- Rear plate of a robot's connector box. It carries the two cable connectors and a battery hatch.
- Datum: centre of the box's milled rear face, which is 200 mm wide and reaches at least 70 mm above and below that centre. On this face the box's mouth is 160 × 98 mm: it reaches 50 mm above the centre and 48 mm below.
- Eight M5 threads in the face: 34 and 89 mm to each side, 57 mm above and below. A flat gasket lies between.
- Two size 16B connectors, upright: cut-out 35 × 86 mm, four M4 screws on 32 × 103 mm, flange 43 × 113 mm. They go in and out from the rear.
- A battery board of 56 × 78 mm must come out through the plate. Its lid is 66 × 101 mm, with four M4 screws on 44 × 91 mm.
- Heavy plugs are pulled by hand. IP54.
- 800 a year.

Everything on this panel must come off from the rear, so the panel itself holds the threads: loose nuts inside a closed box can't be reached. At 4 mm, an M4 thread gets nearly six turns. The same thickness keeps the side edges flat on the gasket, where the screws are 114 mm apart. It is laser-cut S235, tapped in a jig and painted.

The plate is 196 × 132 mm, which leaves a band round the mouth for the gasket, 18 mm wide at the sides and below, and 16 mm above. Width is the tight direction. The connectors sit 61 and 7 mm to one side of the centre and the hatch 50 mm to the other. Then all three openings fall within the 160 mm mouth, the flanges are 11 mm apart, and the lid clears the nearer flange by 2.5 mm.

The hatch is 58 × 80 mm, so the board passes with 1 mm all round.

The model, in build123d:

```python
"""Connector panel, drawn lying flat. The origin is the middle of the side that lies on the gasket; z (UP) points out of the box, and y runs down the panel as fitted."""

import math
from collections import namedtuple
from functools import cache
from build123d import *

UP = (0, 0, 1)
LEFT = (1, 0, 0)
PITCH = {3: 0.5, 4: 0.7, 5: 0.8, 6: 1, 8: 1.25, 10: 1.5, 16: 2}
TAP_DRILL = {3: 2.5, 4: 3.3, 5: 4.2, 6: 5, 8: 6.8, 10: 8.5, 16: 14}
CLEAR = {3: 3.4, 4: 4.5, 5: 5.5, 6: 6.6, 8: 9, 10: 11, 16: 18}
DRILL_POINT = 140
SPARE = 3
Round = namedtuple("Round", "name way at d depth over cored island lead", defaults=(0, 0, 0, 0, 0))
Oblong = namedtuple("Oblong", "name way at w h r depth over", defaults=(0, 0))
Holes = namedtuple("Holes", "name way at kind d depth through spare", defaults=(False, SPARE))  # kind: drill, sink, tap, fine, ream


def facing(point, way):
    """The plane of a face: its x lies along the piece's x, or along z where the face looks sideways."""
    z = Vector(way).normalized()
    x = Vector(UP) if abs(z.X) > 0.1 else Vector(LEFT)
    return Plane(point, x_dir=x - z * x.dot(z), z_dir=z)


def spots(centre, way, places):
    return [tuple(facing(centre, way).from_local_coords((u, v, 0))) for u, v in places]


def grid(centre, way, w, h):
    return spots(centre, way, [(u * w / 2, v * h / 2) for u, v in ((1, 1), (-1, 1), (-1, -1), (1, -1))])


def pitch_of(holes):
    return 1 if holes.kind == "fine" else PITCH[holes.d]


def drilled(holes):
    """Diameter and full depth of the drill that makes or prepares these holes."""
    if holes.kind in ("tap", "fine"):
        return holes.d - 1 if holes.kind == "fine" else TAP_DRILL[holes.d], holes.depth + holes.spare * pitch_of(holes)
    if holes.kind == "ream":
        return round(holes.d) - 0.2, holes.depth + 1.5
    return holes.d, holes.depth


def point_of(d):
    return d / 2 / math.tan(math.radians(DRILL_POINT / 2))


def turned(profile):
    """A solid of revolution about z from (radius, z) corners."""
    return Solid.revolve(Face(Wire.make_polygon([(r, 0, z) for r, z in profile])), 360, Axis.Z)


def cutter(feature):
    """The room that a feature takes, under z = 0."""
    if isinstance(feature, Oblong):
        return Solid.extrude(Pos(0, 0, -feature.depth) * oblong(feature.w, feature.h, feature.r), (0, 0, feature.depth + feature.over))
    r, depth = feature.d / 2, feature.depth
    if isinstance(feature, Round):
        inner, lead = feature.island / 2, feature.lead
        if inner:
            return turned([(inner, -depth), (r, -depth), (r, feature.over), *([(inner - lead - feature.over, feature.over), (inner, -lead)] if lead else [(inner, feature.over)])])
        return turned([(0, -depth), (r, -depth), *([(r, -lead), (r + lead, 0)] if lead else [(r, feature.over)]), (0, feature.over)])
    if feature.through or feature.kind == "sink":
        return turned([(0, 0), (r, 0), (r, -depth), (0, -depth)])
    core, deep = drilled(feature)
    step = [(r, -depth), (core / 2, -depth)] if core < feature.d else []
    return turned([(0, 0), (r, 0), *step, (core / 2, -deep), (0, -deep - point_of(core))])


def machine(features):
    """Cuts the features out of the part that is being built."""
    for feature in features:
        tool = cutter(feature)
        add([tool.moved(facing(p, feature.way).location) for p in feature.at], mode=Mode.SUBTRACT)


def outline_of(corners):
    """A face on the xy plane from (x, y) or (x, y, radius) corners."""
    face = Face(Wire.make_polygon([(*c[:2], 0) for c in corners]))
    for x, y, radius in (c for c in corners if len(c) > 2):
        face = face.fillet_2d(radius, [min(face.vertices(), key=lambda v: math.hypot(v.X - x, v.Y - y))])
    return face


def oblong(w, h, r):
    return outline_of([(u * w / 2, v * h / 2, r) for u, v in ((1, 1), (-1, 1), (-1, -1), (1, -1))])


def disc(r):
    return Face(Wire.make_circle(r))


PANEL_SCREWS = [(u, v) for u in (-89, -34, 34, 89) for v in (-57, 57)]


def pierced(face, holes):
    """A flat face less round holes (x, y, diameter)."""
    return (face - [Pos(x, y) * disc(d / 2) for x, y, d in holes]).face()


def plate(face, thickness, holes=()):
    with BuildPart() as piece:
        extrude(face, thickness, UP)
        machine(holes)
    return piece.part


PANEL = (196, 132)
PANEL_SHEET = 4
SOCKETS_U, SOCKET_CUTOUT, SOCKET_SCREWS = (-61, -7), (35, 86), (32, 103)
HATCH_U = 50
HATCH = (58, 80, 2)
LID_SCREWS = [(u, v) for u in (-22, 22) for v in (-45.5, 45.5)]
PANEL_HOLES = [
    Holes("connector threads", UP, [p for u in SOCKETS_U for p in grid((u, 0, PANEL_SHEET), UP, *SOCKET_SCREWS)], "tap", 4, PANEL_SHEET, True),
    Holes("lid threads", UP, spots((HATCH_U, 0, PANEL_SHEET), UP, LID_SCREWS), "tap", 4, PANEL_SHEET, True),
]


def panel_outline():
    return pierced(oblong(*PANEL, 6) - [Pos(u, 0) * oblong(*SOCKET_CUTOUT, 2) for u in SOCKETS_U] - Pos(HATCH_U, 0) * oblong(*HATCH), [(u, v, CLEAR[5]) for u, v in PANEL_SCREWS])


@cache
def make_connector_panel():
    return plate(panel_outline(), PANEL_SHEET, PANEL_HOLES)


result = make_connector_panel()
```
